- A trough for the fingers under the carrying grip of a pool robot. It separates the hand from the inside, where the pump draws.
- Coordinates in mm: x rearward from the robot's middle, y sideways, z above the floor.
- It hangs from two bosses of the top panel at (−74, ±61), ends at z 228, with pilot holes for 2.9 mm screws.
- The panel's opening behind the grip runs from x −85 to −55 and is 100 wide. The hand also enters from the front, through the curved nose, above z 207.
- A rib under the grip, x −90 to −87, reaches down to z 234 and runs past the hand room on both sides.
- Fingers need 25 mm under that rib.
- Air caught under the top skin must escape through here when the robot is put in the water.
- The grip takes the lift, not this part.
- Sun and pool water. 30,000 a year.

With no lifting load, this is a thin-walled closure, but it can be seen and stands in the sun: ASA, moulded.

The floor lies at z 207, which leaves 27 mm under the rib for the fingers. Floor and lower walls are about 3 mm thick. The inside leans by 2.5°, so the deep trough leaves its core easily. The front has no wall; there the edge follows the inside of the nose, so the hand can enter from both ends.

Two ears outside the side walls reach the panel's bosses, and their screws go in from below, out of sight. The side walls are notched down to z 233.5, which lets the grip's rib pass with 0.5 mm of play.

Trapped air collects under the skin. Two notches, 12 mm wide and about 5 mm high, in the top of the rear wall let most of it out; a little stays where the skin is higher. They are small, so little water bypasses the filter through them.

CAD program (build123d, mm):

```python
"""Grip well. The trough under the grip bar, screwed to the top panel; it vents the dome."""

from functools import cache
from math import acos, radians, sin, tan
from build123d import *

SIDES = (-1, 1)  # left, right
WALL, SKIN = 2.5, 3  # mouldings in general; the dome
DRAFT = 1
ST29 = 2.9
CLEAR = 1.12
RIDGE = ((-197, 112), (-189, 135), (-175, 168), (-157, 200), (-135, 227), (-112, 245), (-87, 251), (-50, 250), (-10, 245),
         (37, 235), (76, 222), (109, 206), (139, 183), (161, 155), (175, 125), (180, 103), (182, 84), (183, 68))
CROWN = ((0, 11), (0.24, 11), (0.42, 7), (0.6, 6), (0.85, 1), (1, 0.5))
EDGE_R = ((0, 27), (0.17, 24), (0.36, 7), (1, 7))
FAN_Z, DOME_SECTIONS = 55, 24
DOME_Y, WAIST_Z, SIDE_LEAN = 140, 188, 5.5
BAND = ((-84, 244, 52), (-48, 243, 55), (-10, 238, 56), (37, 227, 57), (80, 211, 60), (112, 195, 65), (140, 175, 72), (162, 148, 80),
        (176, 123, 89), (184, 106, 94))  # the sunken middle band: x, z, half width
BAND_FLANK = 2.4  # run of its flanks for each mm of depth
SEAM_Y = 128
GRIP_Z, GRIP_Y, GRIP_X = 207, 49, (-85, -54)  # floor of the grip well, half width, its opening in the top
WELL_EAR, WELL_EAR_Z = (-74, 61), 228
WELL_VENT_Y, WELL_VENT_Z = (29, 41), 235  # two notches in the well's rear wall let the air out of the dome


def slope(angle):
    return tan(radians(angle))


def cut(*solids):
    add(list(solids), mode=Mode.SUBTRACT)


def turned(*outline):
    """A solid of revolution about z from (r, z) corners."""
    return Solid.revolve(Face(Wire.make_polygon([(r, 0, z) for r, z in outline])), 360, Axis.Z)


def post(d, root, tip, x=0, y=0, draft=DRAFT):
    """A round boss or core pin along z, d across at its tip."""
    return Pos(x, y) * turned((0, root), (d / 2 + abs(tip - root) * slope(draft), root), (d / 2, tip), (0, tip))


def rod(d, z0, z1, x=0, y=0):
    return post(d, z0, z1, x, y, draft=0)


def outline(*corners, plane=Plane.XY):
    """A closed wire through (u, v) corners; (u, v, r) is rounded by r, and (u, v, "arc") is a point on the arc between its neighbours."""
    points, path, edges = [Vector(*c[:2]) for c in corners], [], []
    for k, corner in enumerate(corners):
        here, word = points[k], corner[2] if len(corner) > 2 else 0
        if word and word != "arc":
            a, b = (points[k - 1] - here).normalized(), (points[(k + 1) % len(points)] - here).normalized()
            half = acos(a.dot(b)) / 2
            path += [(here + a * (word / tan(half)), 0), (here + (a + b).normalized() * (word / sin(half) - word), "arc"), (here + b * (word / tan(half)), 0)]
        else:
            path.append((here, word))
    for k, (here, word) in enumerate(path):
        after, next_word = path[(k + 1) % len(path)]
        if word:
            edges.append(Edge.make_three_point_arc(path[k - 1][0], here, after))
        elif not next_word:
            edges.append(Edge.make_line(here, after))
    return plane * Wire(edges)


def frame(x0, x1, y0, y1, z, r=0, grow=0):
    """A rectangle at height z with corner radius r, grown all round."""
    r = r and r + grow
    x0, x1, y0, y1 = min(x0, x1) - grow, max(x0, x1) + grow, min(y0, y1) - grow, max(y0, y1) + grow
    return outline((x0, y0, r), (x1, y0, r), (x1, y1, r), (x0, y1, r), plane=Plane.XY.offset(z))


def ruled(*wires):
    return Solid.make_loft(list(wires), ruled=True)


def rib(x0, x1, y0, y1, root, tip, r=0, draft=DRAFT):
    """A block along z with these sizes at its tip, wider at its root."""
    return ruled(frame(x0, x1, y0, y1, root, r, abs(tip - root) * slope(draft)), frame(x0, x1, y0, y1, tip, r))


def both(*solids):
    """Features of the right side, and their mirror images on the left."""
    return [*solids, *(s.mirror(Plane.XZ) for s in solids)]


def blend(rows, t):
    (a, u), (b, v) = next(pair for pair in zip(rows, rows[1:]) if t <= pair[1][0])
    f = (t - a) / (b - a)
    return u + (v - u) * f * f * (3 - 2 * f)


def dome_section(ridge, t, inset):
    """A cut through the dome's fan axis: crowned top, rounded edges, leaning sides."""
    centre = Vector(0, 0, FAN_Z)
    out = (ridge @ t - centre).normalized()
    top = (ridge @ t - centre).length - inset / out.cross(ridge % t).length
    crown, edge = blend(CROWN, t) / SEAM_Y**2, blend(EDGE_R, t) - 0.8 * inset
    side = lambda r: DOME_Y - inset - slope(SIDE_LEAN) * (FAN_Z + r * out.Z - WAIST_Z)
    at = lambda y, r: centre + out * r + Vector(0, y, 0)
    start = side(top - crown * SEAM_Y**2) - edge
    brow = top - crown * start**2
    knee = brow - 2 * crown * start * edge
    edges = [Edge.make_bezier(at(-start, brow), at(0, 2 * top - brow), at(start, brow)), Edge.make_line(at(-side(15), 15), at(side(15), 15))]
    for s in SIDES:
        edges += [Edge.make_bezier(at(s * start, brow), at(s * side(knee), knee), at(s * side(knee - edge), knee - edge)),
                  Edge.make_line(at(s * side(knee - edge), knee - edge), at(s * side(15), 15))]
    return Wire(edges)


@cache
def plain_dome(inset):
    ridge = Edge.make_spline([(x, 0, z) for x, z in RIDGE])
    return Solid.make_loft([dome_section(ridge, k / (DOME_SECTIONS - 1), inset) for k in range(DOME_SECTIONS)])


@cache
def dome(inset):
    """The dome with its sunken band, that far under the outer face."""
    floor, sections, rise = Edge.make_spline([(x, y, z) for x, z, y in BAND]), [], 12
    for k in range(14):
        p, way = floor @ (k / 13), floor % (k / 13)
        out = Vector(-way.Z, 0, way.X).normalized()
        low = Vector(p.X - inset * (k == 0), 0, p.Z) - out * inset
        high = low + out * rise - Vector(5 * (k == 0), 0, 0)
        y = p.Y + inset * 0.2
        sections.append(Wire.make_polygon([low - (0, y, 0), low + (0, y, 0), high + (0, y + rise * BAND_FLANK, 0), high - (0, y + rise * BAND_FLANK, 0)]))
    return (plain_dome(inset) - Solid.make_loft(sections)).solid()


def grip_plan(z, grow, front=-200):
    rear, y = GRIP_X[1] - 3 + grow, GRIP_Y + grow
    return outline((front - grow, -y), (rear, -y, 4 + grow), (rear, y, 4 + grow), (front - grow, y), plane=Plane.XY.offset(z))


def grip_room(front=-200):
    """The hollow behind and under the grip bar."""
    return ruled(grip_plan(GRIP_Z, 0, front), grip_plan(GRIP_Z + 90, 90 * slope(2.5), front))


with BuildPart() as well:
    add(ruled(grip_plan(GRIP_Z - SKIN, SKIN), grip_plan(WELL_EAR_Z, SKIN + 0.8), grip_plan(260, SKIN + 0.4)) & dome(SKIN + 0.3))
    add(both(rib(WELL_EAR[0] - 5, WELL_EAR[0] + 5, GRIP_Y + 2, WELL_EAR[1] + 5, WELL_EAR_Z - WALL, WELL_EAR_Z)))
    cut(grip_room(), rib(GRIP_X[0] - 5.5, GRIP_X[0] - 1.7, -70, 70, 260, 233.5, draft=2))
    cut(*both(rod(ST29 * CLEAR, WELL_EAR_Z - 4, WELL_EAR_Z + 1, *WELL_EAR),
              rib(GRIP_X[1] - 5, GRIP_X[1] + 5, *WELL_VENT_Y, 260, WELL_VENT_Z, draft=5)))

result = well.part
```
